- Supports round steel tube, up to 25 mm in diameter, above a welding table and keeps it from rolling.
- Plugs by hand into any hole of the table: 15.9 mm bore, 15.88 mm deep, with a 17.1 mm chamfered mouth. It must not stick out below.
- Holes are 50.8 mm apart, and blocks may stand in neighbouring ones.
- It can be turned to any angle.
- Worst load: 680 kg resting on four blocks, or 1.7 kN each, straight down.
- Sees spatter, heat from nearby welds and rough handling. It should not mark the tube.
- Eight per table, 2,400 a year.

A round block can be turned as one piece with its plug, and it turns freely to suit the tube. I use 6061-T6 aluminium, which is softer than the steel tube and doesn't take steel spatter as readily as steel does.

The plug is 15.8 mm across, for 0.1 mm of play, and 15 mm long, so it ends inside the table. The 38 mm body rests on about 900 mm² round the hole's mouth: 1.7 kN gives 1.9 MPa. Two neighbours keep 12.8 mm between them.

After turning, a 90 degree groove is milled 10 mm deep across the 22 mm high body. It is 20 mm wide at the top, so tube up to 28 mm touches its flanks rather than its edges. A 12 mm hole in the middle goes 5 mm below the groove's root. The block stays uncoated.

The model, in CadQuery:

```python
"""V block."""

import cadquery as cq

PIN_D, PIN_L = 15.8, 15  # plugs into the 5/8 inch grid
d, h, groove, hole = 38, 22, 10, 12

pin = cq.Workplane("XY").circle(PIN_D / 2).extrude(-PIN_L).faces("<Z").chamfer(1)

blank = (
    cq.Workplane("XY")
    .circle(d / 2)
    .extrude(h)
    .faces(">Z")
    .workplane()
    .hole(hole, groove + 5)
    .union(pin)
)

v_groove = (
    cq.Workplane("XZ")
    .polyline([(-groove - 1, h + 1), (0, h - groove), (groove + 1, h + 1)])
    .close()
    .extrude(d, both=True)
)

result = blank.cut(v_groove)
```
